A track's final drive hangs on a 10 mm steel side plate that overhangs its frame, and the plate is too weak alone. Stiffen it from the inboard side.

Take the sprocket's centre as datum. The plate's lower edge lies 168 mm below and its end 165 mm beyond. Its upper edge passes 173 mm above the centre and falls at 14° toward the frame, until it turns level 386 mm before the centre. The end corners have a 150 mm radius. The frame's closed box stops 254 mm before the centre.

The belt pulls with up to 33 kN, parallel to the plate and 95 mm outboard of its middle. Eight M12 bolt heads on a 232 mm circle need a socket, and a 130 mm square motor stands on the axis. The belt's edge is 100 mm inboard of the plate's face; don't pass it. A chassis leg is welded to the same face, from 371 to 521 mm before the centre, and rises inboard at 45°. The last roller's M16 bolt head, 351 mm before the centre and 132 mm below it, needs a socket too. Mud and stones get everywhere. 200 a year.

Where the box ends the plate is 278 mm high. Bent by 33 kN x 95 mm it would reach about 680 MPa. A flange along its edge turns it into a channel: with a strip 90 mm wide and 10 mm thick the stress falls to about 65 MPa.

The strip is laser-cut from S355 and rolled round the plate's end in one piece, so the channel has no joint at its corners. It follows the edge 6 mm inside, which leaves a ledge for the weld. Its outer corner radius is therefore 144 mm.

It laps the closed box by 252 mm below and 112 mm above, so the load has a length of weld to pass through. The upper end stops just before the edge turns level, which saves a third bend, and 5 mm short of the leg. The lower run passes 20 mm below the axis of the roller's bolt, which leaves room for its socket. The inside stays about 150 mm from the axis, clear of a socket on the bolts. At 90 mm it ends 10 mm short of the belt's edge.

The model, in build123d:

```python
"""Drive cowl: x runs from the idler's centre toward the sprocket, y up from the ground, and z = 0 is the middle of the strip's width; the sprocket's centre is at (2066.25, 258)."""

import math
from functools import cache
from build123d import *

TRACK_PITCH = 72.5
TRACK_LINKS = 76
SPROCKET_TEETH = 19
WHEELBASE = (TRACK_LINKS - SPROCKET_TEETH) * TRACK_PITCH / 2
FRAME_T = 10
FRAME_Z = (90, 335)
TONGUE_ROOT, TONGUE_REACH, TONGUE_R, TONGUE_SLOPE = 1680, 165, 150, 14
COWL_W, COWL_INSET, COWL_ENDS = 90, 6, (1560, 1700)  # makes a channel of the final drive's seat, and laps the frame's closed box
HERE = Location()


def outline(*corners):
    """A face through corners (x, y) or (x, y, radius)."""
    runs = []
    for before, corner, after in zip((corners[-1], *corners), corners, (*corners[1:], corners[0])):
        point, radius = Vector(corner[:2]), corner[2] if len(corner) > 2 else 0
        back, on = (Vector(before[:2]) - point).normalized(), (Vector(after[:2]) - point).normalized()
        half = math.radians(back.get_angle(on)) / 2
        runs.append([point + back * (radius / math.tan(half)), point + (back + on).normalized() * (radius / math.sin(half) - radius), point + on * (radius / math.tan(half))] if radius else [point])
    edges = []
    for run, following in zip(runs, (*runs[1:], runs[0])):
        edges += [Edge.make_three_point_arc(*run)] if len(run) > 1 else []
        edges += [Edge.make_line(run[-1], following[0])] if (run[-1] - following[0]).length > 1e-6 else []
    return Face(Wire(edges))


def bent(points, thickness, radius):
    """The section of a sheet that lies to the left of a line through the points; a third number is that bend's own radius."""
    line = [Vector(p[:2]) for p in points]
    lefts = [Vector(-(b - a).Y, (b - a).X).normalized() for a, b in zip(line, line[1:])]
    near, far = [], []
    for given, point, a, b in zip(points, line, (lefts[0], *lefts), (*lefts, lefts[-1])):
        turn, inner = a.cross(b).Z, given[2] if len(given) > 2 else radius
        across = point + (a + b) * (thickness / (1 + a.dot(b)))
        near.append((point.X, point.Y, (inner + thickness * (turn > 0)) * (abs(turn) > 1e-6)))
        far.append((across.X, across.Y, (inner + thickness * (turn < 0)) * (abs(turn) > 1e-6)))
    return outline(*near, *far[::-1])


def axis_of(at):
    return Plane(at).z_dir


def pad(face, start, end, at=HERE, mode=Mode.ADD):
    """Extrudes a sketch from start to end along the z axis of at."""
    extrude(at * Pos(0, 0, start) * face, end - start, dir=axis_of(at), mode=mode)


def tongue_top(x, inset=0):
    slope = math.radians(TONGUE_SLOPE)
    return FRAME_Z[1] + (x - TONGUE_ROOT) * math.tan(slope) - inset / math.cos(slope)


@cache
def make_drive_cowl():
    end, low, (under, over) = WHEELBASE + TONGUE_REACH - COWL_INSET, FRAME_Z[0] + COWL_INSET, COWL_ENDS
    with BuildPart() as part:
        pad(bent([(under, low), (end, low), (end, tongue_top(end, COWL_INSET)), (over, tongue_top(over, COWL_INSET))], FRAME_T, TONGUE_R - COWL_INSET - FRAME_T), -COWL_W / 2, COWL_W / 2)
    return part.part


result = make_drive_cowl()
```
